On the shaft of a robot gripper's micro servo sits a small gear that moves the fingers. Datum: shaft axis, shaft pointing down, z = 0 on the top plane of the mating teeth, mm.
- Mating gear: 39 teeth, module 0.9, 20 degrees, profile shift -0.45, face 4.6 deep, axis 22.05 away.
- Servo: spline 4.8 across with 21 teeth, its end at z = -2.6; the fixed collar ends at z = 0.4. An M2 thread in the shaft takes a screw with a head 4 across and 1.6 high.
- Nothing may hang below z = -8, to clear the bench.
- Torque 0.18 N m, often held at stall.
- It must come off the shaft again.
- 100 a year.

The axis distance leaves room for ten teeth: 2 x 22.05 / 0.9 - 39 = 10. So few teeth would be undercut, so the profile is shifted outward by 0.45. That also leaves 1.3 mm between tooth root and spline, where an unshifted gear would have 0.9.

At stall a tooth carries 0.18 / 0.0045 = 40 N. The gear is printed solid in PLA, and its gaps end in full radii.

Its 5.4 height adds up from what it holds: a socket 2.6 deep, a web of 1.2 and a recess of 1.6 that hides the screw's head. This covers the mating face and stays above the z = -8 limit. The spline bottoms in the socket, so the M2 screw pulls the gear tight and leaves 0.4 to the fixed collar.

The spline is too fine for the printer's nozzle. The socket is therefore printed as a plain round hole, 4.6 across and 2.6 deep, and a warm 21 tooth punch presses the teeth into its wall. A broach would leave its chips on the blind floor, where the spline has to bottom. The model shows the finished socket.

The model, in build123d:

```python
"""Drive gear. z = 0 is its top face. The servo's spline bottoms in the socket, and the M2 screw draws the gear up to it."""

import math
from build123d import *

SLIP = 0.2  # round a part in a printed pocket
M2_HOLE = 2.2
BACKLASH, CLAW_BACKLASH = 0.3, 0.15  # of a pair of printed gears
PAN_HEAD = {2: (4, 1.6), 3: (5.6, 2.4), 4: (8, 3.1)}  # ISO 7045: diameter, height
MICRO_UP = 6.8
MICRO_COLLAR_H = 4
MICRO_SPLINE_D = 4.8
MICRO_SPLINE_H = 3
MICRO_SPLINE_TEETH = 21
MICRO_SPLINE_ROOT_D, MICRO_SPLINE_GROOVE = 4.4, 0.28
PALM_UNDER = -1 - MICRO_UP
FINGER_MODULE, FINGER_TEETH = 1.25, 16
CLAW_MODULE = 0.9
DRIVE_TEETH = 10
DRIVEN_TEETH = 39
DRIVE_SHIFT = 0.45
DRIVE_DEDENDUM = 1.35
FINGER_X, FINGER_Y = -51.8, FINGER_MODULE * FINGER_TEETH / 2
CLAW_SERVO_X = FINGER_X - math.sqrt((CLAW_MODULE * (DRIVE_TEETH + DRIVEN_TEETH) / 2) ** 2 - FINGER_Y**2)
CLAW_MESH_ANGLE = math.degrees(math.atan2(FINGER_Y, CLAW_SERVO_X - FINGER_X))  # direction from the mating gear's axis to the servo's shaft
CLAW_GEAR_TOP = -12.2
DRIVE_GEAR_T = 5.4
DRIVE_SOCKET = CLAW_GEAR_TOP - (PALM_UNDER - MICRO_COLLAR_H - MICRO_SPLINE_H)
DRIVE_SCREW_SUNK = PAN_HEAD[2][1]
HANGING = (Align.CENTER, Align.CENTER, Align.MAX)


def polar(r, angle):
    return Vector(r, 0).rotate(Axis.Z, angle)


def rounded(points, radius=0):
    """Polygon with rounded corners."""
    points = [Vector(p) for p in points]
    if sum(a.cross(b).Z for a, b in zip(points, points[1:] + points[:1])) < 0:
        points.reverse()
    with BuildSketch() as outline:
        Polygon(*points, align=None)
        if radius:
            fillet(outline.vertices(), radius)
    return outline.sketch


def gear(module, teeth, first=0.0, count=None, addendum=1.0, shift=0.0, backlash=BACKLASH, dedendum=1.25, round_root=False):
    """20 degree involute gear with a tooth at the angle first; with count, only so many teeth stand on the root circle.
    With round_root, each gap ends in one full radius."""
    pitch_r = module * teeth / 2
    base_r, root_r, tip_r = pitch_r * math.cos(math.radians(20)), pitch_r - (dedendum - shift) * module, pitch_r + (addendum + shift) * module
    thickness = module * (math.pi / 2 + 2 * shift * math.tan(math.radians(20))) - backlash / 2

    def involute(r):
        pressure = math.acos(min(base_r / r, 1))
        return math.tan(pressure) - pressure

    def half(r):
        return math.degrees(thickness / (2 * pitch_r) + involute(pitch_r) - involute(r))

    start_r = max(base_r, root_r + module / 2 if round_root else root_r)
    spread = 180 / teeth if round_root else half(root_r)  # from a tooth's middle to where it meets the root circle
    radii = (start_r, (start_r + tip_r) / 2, tip_r)
    angles = [first + k * 360 / teeth for k in range(count or teeth)]
    with BuildSketch() as outline:
        with BuildLine():
            for angle, following in zip(angles, angles[1:] + [first + 360]):
                for hand in (-1, 1):
                    ThreePointArc(*[polar(r, angle + hand * half(r)) for r in radii])
                    root = polar(root_r, angle + hand * spread), polar(start_r, angle + hand * half(start_r))
                    if round_root:
                        TangentArc(*root, tangent=polar(1, angle + hand * (spread - 90)))
                    elif start_r > root_r:
                        Line(*root)
                CenterArc((0, 0), tip_r, angle - half(tip_r), 2 * half(tip_r))
                if not math.isclose(following - angle, 2 * spread):
                    CenterArc((0, 0), root_r, angle + spread, following - angle - 2 * spread)
        make_face()
    return outline.sketch


def spline_socket():
    """Corners of the socket for the micro servo's output spline: 4.8 mm, 21 teeth."""
    pitch, rib = 360 / MICRO_SPLINE_TEETH, math.degrees(MICRO_SPLINE_GROOVE / MICRO_SPLINE_D)
    flank = ((MICRO_SPLINE_D, -rib), (MICRO_SPLINE_ROOT_D, -rib), (MICRO_SPLINE_ROOT_D, rib), (MICRO_SPLINE_D, rib))
    return [polar(d / 2, 180 + k * pitch + angle) for k in range(MICRO_SPLINE_TEETH) for d, angle in flank]


with BuildPart() as pinion:
    with BuildSketch():
        add(gear(CLAW_MODULE, DRIVE_TEETH, CLAW_MESH_ANGLE - 180 + 180 / DRIVE_TEETH, None, 0.8, DRIVE_SHIFT, CLAW_BACKLASH, DRIVE_DEDENDUM, round_root=True))
    extrude(amount=-DRIVE_GEAR_T)
    with BuildSketch():
        add(rounded(spline_socket()))
    extrude(amount=-DRIVE_SOCKET, mode=Mode.SUBTRACT)
    Cone(MICRO_SPLINE_ROOT_D / 2, MICRO_SPLINE_ROOT_D / 2 + 0.3, 0.3, align=HANGING, mode=Mode.SUBTRACT)
    with Locations(Location((0, 0, -DRIVE_GEAR_T), (180, 0, 0))):
        CounterBoreHole(M2_HOLE / 2, PAN_HEAD[2][0] / 2 + SLIP, DRIVE_SCREW_SUNK, DRIVE_GEAR_T)

result = pinion.part
```
